- Job: one of a pair that carries the base of a robot thumb on the two ends of a fixed axle, so that it can swing.
- Datum: the axle's middle, and the direction from the axle to the thumb base.
- Axle: 1 mm steel pin, ending 12 mm from the middle.
- Thumb base: flat end face 10.75 mm from the middle, with two M1.6 threads 13 mm from the axle and 3.5 mm to each side.
- A fixed gear cover on the axle reaches out to 8.6 mm from the middle and mustn't be touched.
- At one end, two cheeks stand out past the thumb base's end face, from 12.5 mm off the axle onward: one 5.8 mm to one side of the centre line, the other 6.1 mm to the other side. The strap must lie between them.
- Load: the thumb tilts the base with 0.3 N m across the axle, about 15 N on each end.
- Swing 120°, a few times a minute.
- Four a year.

A plain 1.5 mm plate would run on only 1.25 mm of the thin axle, because the pin ends inside it. A boss 5 mm across therefore reaches inward to 8.7 mm, just clear of the gear cover. Now 3.3 mm of pin carries the load, at 15 N / (1 × 3.3 mm) = 4.5 MPa, and close to where the pin is held.

The outline is a triangle with round corners: 4 mm radius round the axle, 2.1 mm round each screw. At the screws it reaches 5.6 mm to each side, which leaves 0.2 mm to the nearer cheek, so it can't grow wider there. The bore is 1.1 mm, so the strap turns freely. Countersunk screws keep the outside flush.

Boss and outline are milled from 7075 plate in a single set-up, and the holes follow in a jig. The part is symmetrical about its centre line, so the same piece serves both ends of the axle.

CAD program (build123d, mm):

```python
"""Thumb strap."""

from math import acos, atan2, cos, degrees, dist, radians, sin
from build123d import *

CLEAR = {1.6: 1.8, 2: 2.2, 3: 3.4, 4: 4.5, 5: 5.5, 8: 9}  # clearance holes
SUNK_HEAD = {1.6: 3, 2: 4.5, 3: 6.7, 4: 9}  # countersunk heads, ISO 7046 and ISO 10642
THUMB_OFFSET = 22
WALL_AT = 10.5
LONG_BACK = 32
FINGER_AXLE = 1
COVER_IN = 8.7
STRAP_SCREWS = ((-9, -3.5), (-9, 3.5))
CUT = Mode.SUBTRACT
WAYS = {s + a: Vector(*(float(s + "1") * (a == b) for b in "XYZ")) for s in "+-" for a in "XYZ"}
SKETCH_PLANES = {"X": Plane.YZ, "Y": Plane.XZ, "Z": Plane.XY}


def point(axis, at, level):
    """The point that lies at (u, v) across an axis, and at a level along it."""
    u, v = at
    return Vector({"X": (level, u, v), "Y": (u, level, v), "Z": (u, v, level)}[axis])


def facing(way, at, level, ahead=None):
    """A place whose z looks that way, and whose x looks ahead."""
    return Plane(point(way[1], at, level), x_dir=WAYS[ahead or ("+Y" if way[1] == "X" else "+X")], z_dir=WAYS[way]).location


def polar(radius, angle, about=(0, 0)):
    return about[0] + radius * cos(radians(angle)), about[1] + radius * sin(radians(angle))


def heading(a, b):
    return degrees(atan2(b[1] - a[1], b[0] - a[0]))


def tangents(circles):
    """For each circle (u, v, radius) of a closed band, the angles at which the band meets and leaves it."""
    leaves = [heading(a, b) - degrees(acos((a[2] - b[2]) / dist(a[:2], b[:2]))) for a, b in zip(circles, circles[1:] + circles[:1])]
    meets = leaves[-1:] + leaves[:-1]
    return [(a, a + (b - a) % 360 if c[2] >= 0 else a - (a - b) % 360) for a, b, c in zip(meets, leaves, circles)]


def lobe(*circles):
    """What a taut band encloses, anticlockwise round circles (u, v, radius); a negative radius is a hollow."""
    arcs = [[polar(r, t, (u, v)) for t in (a, (a + b) / 2, b)] for (u, v, r), (a, b) in zip(circles, tangents(circles))]
    with BuildSketch() as sketch:
        with BuildLine():
            for arc, following in zip(arcs, arcs[1:] + arcs[:1]):
                if dist(arc[0], arc[2]) > 1e-4:
                    ThreePointArc(*arc)
                if dist(arc[2], following[0]) > 1e-4:
                    Line(arc[2], following[0])
        make_face()
    return sketch.sketch


def discs(diameter, *centres):
    with BuildSketch() as sketch:
        with Locations(*(centres or [(0, 0)])):
            Circle(diameter / 2)
    return sketch.sketch


def pad(axis, start, end, *sketches, mode=Mode.ADD):
    """Extrudes sketches that lie across an axis from one level to another."""
    for sketch in sketches:
        extrude(Pos(point(axis, (0, 0), start)) * (SKETCH_PLANES[axis] * sketch), amount=end - start, dir=WAYS["+" + axis], mode=mode)


def turned(profile, axis="Z", spots=((0, 0),), mode=Mode.ADD):
    """Revolves a closed profile of (diameter, level) about an axis through each spot."""
    with Locations(*[facing("+" + axis, spot, 0) for spot in spots]):
        add(Solid.revolve(Face(Wire.make_polygon([(d / 2, 0, level) for d, level in profile])), 360, Axis.Z), mode=mode)


def hole(axis, spots, diameter, mouth, floor, sink=0, frame=Location()):
    """Holes from a mouth to a floor; sink is the diameter of a 90 degree lead-in or countersink."""
    lead = [(sink, mouth), (diameter, mouth + (sink - diameter) / 2 * (1 if floor > mouth else -1))] if sink else [(diameter, mouth)]
    with Locations(frame):
        turned([(0, mouth), *lead, (diameter, floor), (0, floor)], axis, spots, CUT)


def sunk_hole(axis, spots, thread, mouth, floor):
    hole(axis, spots, CLEAR[thread], mouth, floor, SUNK_HEAD[thread])


CENTRE = [(0, 0)]
STRAP_IN, STRAP_OUT = (LONG_BACK - WALL_AT) / 2, (LONG_BACK - WALL_AT) / 2 + 1.5
STRAP_HOLES = [(THUMB_OFFSET + y, z) for y, z in STRAP_SCREWS]

with BuildPart() as part:
    pad("Z", STRAP_IN, STRAP_OUT, lobe((0, 0, 4), (*STRAP_HOLES[0], 2.1), (*STRAP_HOLES[1], 2.1)))
    pad("Z", COVER_IN, STRAP_IN, discs(5))
    hole("Z", CENTRE, FINGER_AXLE + 0.1, STRAP_OUT, COVER_IN)
    sunk_hole("Z", STRAP_HOLES, 1.6, STRAP_OUT, STRAP_IN)

result = part.part
```
